- Keeps rinse water on a spinning plate's back from running in toward the motor shaft.
- Datum: spin axis and the plate's back face.
- It surrounds a fixed seal housing 84 mm across, whose end is 4.5 mm from the plate. The bowl's rear wall is 20.5 mm from the plate.
- Clearance: 1.5 mm or more to the housing, 5 mm to the wall; overlap at least 6 mm along the housing.
- It is welded to the plate, which is of 316L stainless steel and can take a locating groove 1 mm deep. Welding distorts it, so its running faces are turned afterwards.
- 2,000 rpm, deionised water, acid traces, up to 80 °C.
- 100 off per year.

This is a short tube standing on the plate. 316L welds to the plate and withstands the acid. Turning it from tube wastes little metal.

The bore is 88 mm, which leaves 2 mm round the housing. Of its 14 mm height, 1 mm sits in the groove and 13 mm stands clear. It therefore overlaps the housing by 8.5 mm and stays 7.5 mm off the rear wall.

The wall is 3 mm, thick enough to hold in soft jaws. The lowest 3 mm forms a foot 95 mm outside and 87 mm inside. That is the tube's size before welding: 0.5 mm is turned off each face above it once the ring is on the plate, so the running part is true to the shaft whatever the weld did. The foot ends 2 mm above the plate, short of the housing, so its smaller bore touches nothing.

CAD program (OpenSCAD, mm):

```openscad
// Labyrinth ring, as finished on the plate. The spin axis is z, which points away from the plate.
// z = 0 is the floor of the locating groove, 1 mm below the plate's back face.

$fn = 240;

EDGE = 0.5;
TRUING = 0.5;  // stock on each running face, turned off after welding
LABYRINTH_D = 94;
LABYRINTH_BORE = 88;
LABYRINTH_H = 14;
// its welded foot
FOOT_D = LABYRINTH_D + 2 * TRUING;
FOOT_BORE = LABYRINTH_BORE - 2 * TRUING;
FOOT_H = 3;

module ring() {
    rotate_extrude()
        polygon([
            [FOOT_BORE / 2, 0],
            [FOOT_D / 2, 0],
            [FOOT_D / 2, FOOT_H],
            [LABYRINTH_D / 2, FOOT_H],
            [LABYRINTH_D / 2, LABYRINTH_H - EDGE],
            [LABYRINTH_D / 2 - EDGE, LABYRINTH_H],
            [LABYRINTH_BORE / 2 + EDGE, LABYRINTH_H],
            [LABYRINTH_BORE / 2, LABYRINTH_H - EDGE],
            [LABYRINTH_BORE / 2, FOOT_H],
            [FOOT_BORE / 2, FOOT_H]
        ]);
}

ring();
```
